A toy's black ABS eyes need their white fields as one separate piece, because nothing can be printed. It is welded in by ultrasound at the factory, and children must not be able to pick it out. Quantity: 30,000 a year.

The pocket it fills, measured from the eyes' flat back, with x to the right and y up from the stem's axis:
- floor at 3 mm
- ovals of 14.6 x 17.8 mm at (-7.3, 0.5) and 12.4 x 14.4 mm at (6.6, -2.6), tops leaning inward by 6° and 3°
- a 4.2 mm wide channel between them
- black posts, 4.8 mm across at the top, at (-7.3, -1.3) and (6.6, -4.4), which show as pupils

The front must carry on the surrounding domes. These are half-ellipsoids over the same centres and with the same lean, 19 x 22.8 mm and 16.6 x 18.6 mm at 1.2 mm height, with their crowns at 8.5 mm.

The two ovals don't touch, so a 3.8 mm neck through the channel makes them one moulding, and one piece to handle at the weld. White ABS matches the body it is welded to.

Filled solid, the cap would be up to 5.5 mm thick. It is hollowed from behind to a 1.5 mm front and a 1.3 mm skirt. The skirt clears the pocket by 0.2 mm, too narrow for a fingernail. The holes are 5.0 mm, so the posts locate the cap with 0.1 mm of play.

Under the middle of each skirt runs a closed ridge, 0.3 mm high, with its flanks at 90° to each other. The ultrasound melts it into the pocket's floor. The left side of the skirt has a flat, 0.2 mm deep, where the gate's scar stays hidden and doesn't foul the pocket. The flat ends 1.5 mm below the front. If it ran right up, it would widen the gap there to 0.4 mm, which can let a child's fingernail in. The mould parts at the front's edge, so a tunnel gate feeds the skirt at the flat.

With straight sides, the skirt would drag in the mould. Both its sides taper by 0.5° toward the pocket's floor, which takes 0.03 mm off each over the skirt's 3 mm, so that it leaves the mould cleanly. At the floor the skirt is thus 1.25 mm thick and clears the pocket by 0.23 mm; at the front the gap stays at 0.2 mm.

The part in CadQuery (millimetres):

```python
"""Eye whites. One hollow cap that closes both cored-out domes. The posts locate it, and ultrasound melts its two ridges into the floor."""

import math
import cadquery as cq

DRAFT = 0.5
EYES = [((-7.3, 0.5), -6, (9.5, 11.4), (7.3, 8.9)), ((6.6, -2.6), 3, (8.3, 9.3), (6.2, 7.2))]
EYE_DEPTH = 8.5
EYE_BACK_R = 1.2  # the rounded back edge, up to the widest line
PUPIL_D = 4.8
PUPIL_DROP = 1.8
WHITES_NECK = 4.2
WHITES_NECK_R = 0.4
EYE_FLOOR = 3.0  # the domes are cored out from the front down to here
WHITES_WALL = 1.5
WHITES_PLAY = 0.2  # round the skirt, too narrow for a fingernail
WHITES_SKIRT = 3.0  # from the pocket's floor up to the front's edge, where wall and play are measured; the draft thins the skirt below
GATE_FLAT = 0.2  # on the skirt's left side, as room for the gate's scar
GATE_FLAT_DROP = 1.5  # the flat ends so far below the front's edge, where the gap has to keep fingernails out
RIDGE_H = 0.3  # the energy director under each skirt, 90 degrees; it is drawn whole, sunk in the floor that it melts into
RIDGE_TIP = 0.1
PUPIL_PLAY = 0.1
PUPILS = [(x, y - PUPIL_DROP) for (x, y), *_ in EYES]


def eye_dome(half_width, half_height, depth):
    """One oval dome on z = 0: a round one, stretched along x to its height."""
    dome = (
        cq.Workplane("XZ")
        .lineTo(half_width - EYE_BACK_R, 0)
        .tangentArcPoint((EYE_BACK_R, EYE_BACK_R))
        .ellipseArc(half_width, depth - EYE_BACK_R, 0, 90)
        .close()
        .revolve(360, (0, 0), (0, 1))
    )
    stretch = cq.Matrix([[half_height / half_width, 0, 0, 0], [0, 1, 0, 0], [0, 0, 1, 0], [0, 0, 0, 1]])
    return cq.Workplane(obj=dome.val().transformGeometry(stretch))


def eye_domes(inset=0.0):
    """The two merged domes, or the same less a wall."""
    left, right = (
        eye_dome(a - inset, b - inset, EYE_DEPTH - inset).rotate((0, 0, 0), (0, 0, 1), lean + 90).translate((*at, 0))
        for at, lean, (a, b), _ in EYES
    )
    return left.union(right)


def skirt_draft(z):
    """What the draft takes off each side of the skirt at that height: nothing at the front's edge, most at the floor."""
    return (EYE_FLOOR + WHITES_SKIRT - z) * math.tan(math.radians(DRAFT))


def direction(angle):
    """The unit vector at that angle from x."""
    return cq.Vector(math.cos(math.radians(angle)), math.sin(math.radians(angle)))


def neck_fillet(at, lean, a, b, toward, side, grow):
    """The fillet between an oval and one side of the neck: its angle on the oval, then its points on the oval, halfway and on the neck."""
    radius = WHITES_NECK_R - grow
    across = direction(toward + side * 90)
    low, high = 0.0, 90.0
    for _ in range(50):
        turn = (low + high) / 2
        angle = toward - lean + side * turn
        on = direction(angle)
        point = direction(lean) * (a * on.x) + direction(lean + 90) * (b * on.y)
        normal = (direction(lean) * (b * on.x) + direction(lean + 90) * (a * on.y)).normalized()
        centre = point + normal * radius
        if centre.dot(across) < WHITES_NECK / 2 + grow + radius:
            low = turn
        else:
            high = turn
    centre = centre + cq.Vector(*at)
    halfway = (normal + across).normalized()
    return angle, centre - normal * radius, centre - halfway * radius, centre - across * radius


def whites_outline(z):
    """The outline of the two whites and their neck at that height, each oval in two arcs that meet at its top."""
    grow = -WHITES_PLAY - skirt_draft(z)
    left, right = (at for at, *_ in EYES)
    lie = math.degrees(math.atan2(right[1] - left[1], right[0] - left[0]))
    whites = []
    for (at, lean, _, (a, b)), toward in zip(EYES, (lie, lie + 180)):
        first, last = (neck_fillet(at, lean, a + grow, b + grow, toward, side, grow) for side in (1, -1))
        whites.append((lean, a + grow, b + grow, first, last))

    start = whites[0][3][3]
    outline = cq.Workplane("XY", origin=(0, 0, z)).moveTo(start.x, start.y)
    for (lean, a, b, first, last), following in zip(whites, reversed(whites)):
        angle1, oval1, halfway1, _ = first
        angle2, _, halfway2, neck2 = last
        top = 90 if angle1 < 90 else 450
        neck_end = following[3][3]
        outline = (
            outline.threePointArc(halfway1, oval1)
            .ellipseArc(a, b, angle1, top, lean)
            .ellipseArc(a, b, top, angle2 + 360, lean)
            .threePointArc(halfway2, neck2)
            .lineTo(neck_end.x, neck_end.y)
        )
    return outline.close().val()


def whites_prism():
    """The outside of the two whites and their neck, from the pocket's floor up through the domes, narrowing toward the floor."""
    outlines = [whites_outline(z) for z in (EYE_FLOOR, EYE_FLOOR + EYE_DEPTH)]
    return cq.Workplane(obj=cq.Solid.makeLoft(outlines))


def oval_loft(at, lean, low, high):
    """A loft between two leaning ovals, each given as its height and its two radii."""
    (z0, a0, b0), (z1, a1, b1) = low, high
    return (
        cq.Workplane("XY", origin=(*at, z0))
        .ellipse(a0, b0, lean)
        .workplane(offset=z1 - z0)
        .ellipse(a1, b1, lean)
        .loft()
    )


def whites_core():
    """The inside of the two skirts, from the pocket's floor up through the domes, widening toward the floor."""
    cores = []
    for at, lean, _, (a, b) in EYES:
        sections = []
        for z in (EYE_FLOOR, EYE_FLOOR + EYE_DEPTH):
            inset = WHITES_WALL - skirt_draft(z)
            sections.append((z, a - inset, b - inset))
        cores.append(oval_loft(at, lean, *sections))
    return cores[0].union(cores[1])


def pupil_posts(d):
    """Two drafted posts from z = 0 up through the domes, d across at the crown."""
    taper = EYE_DEPTH * math.tan(math.radians(DRAFT))
    return cq.Workplane("XY").pushPoints(PUPILS).circle(d / 2 + taper).extrude(2 * EYE_DEPTH, taper=DRAFT)


def whites_blank():
    """The part of the domes that the whites fill, with the gate's flat low on the skirt."""
    blank = eye_domes().intersect(whites_prism())
    flat = (
        cq.Workplane("XY")
        .box(EYE_DEPTH, EYE_DEPTH, EYE_DEPTH, centered=(False, True, False))
        .translate((-EYE_DEPTH, 0, -EYE_DEPTH))
        .rotate((0, 0, 0), (0, 1, 0), -DRAFT)
        .translate((blank.val().BoundingBox().xmin + GATE_FLAT, 0, EYE_FLOOR + WHITES_SKIRT - GATE_FLAT_DROP))
    )
    return blank.cut(flat)


def weld_ridges():
    """The energy directors: one closed ridge under the middle of each white's skirt."""
    middle = (WHITES_WALL + WHITES_PLAY) / 2
    ridges = []
    for at, lean, _, (a, b) in EYES:
        outer, inner = (
            oval_loft(
                at,
                lean,
                *(
                    (z, a - middle + way * half, b - middle + way * half)
                    for z, half in ((EYE_FLOOR - RIDGE_H, RIDGE_TIP / 2), (EYE_FLOOR, RIDGE_TIP / 2 + RIDGE_H))
                ),
            )
            for way in (1, -1)
        )
        ridges.append(outer.cut(inner))
    return ridges[0].union(ridges[1])


blank, ridges, bores = whites_blank(), weld_ridges(), pupil_posts(PUPIL_D + 2 * PUPIL_PLAY)
hollow = eye_domes(WHITES_WALL).intersect(whites_core())

result = blank.cut(hollow).cut(bores).union(ridges)
```
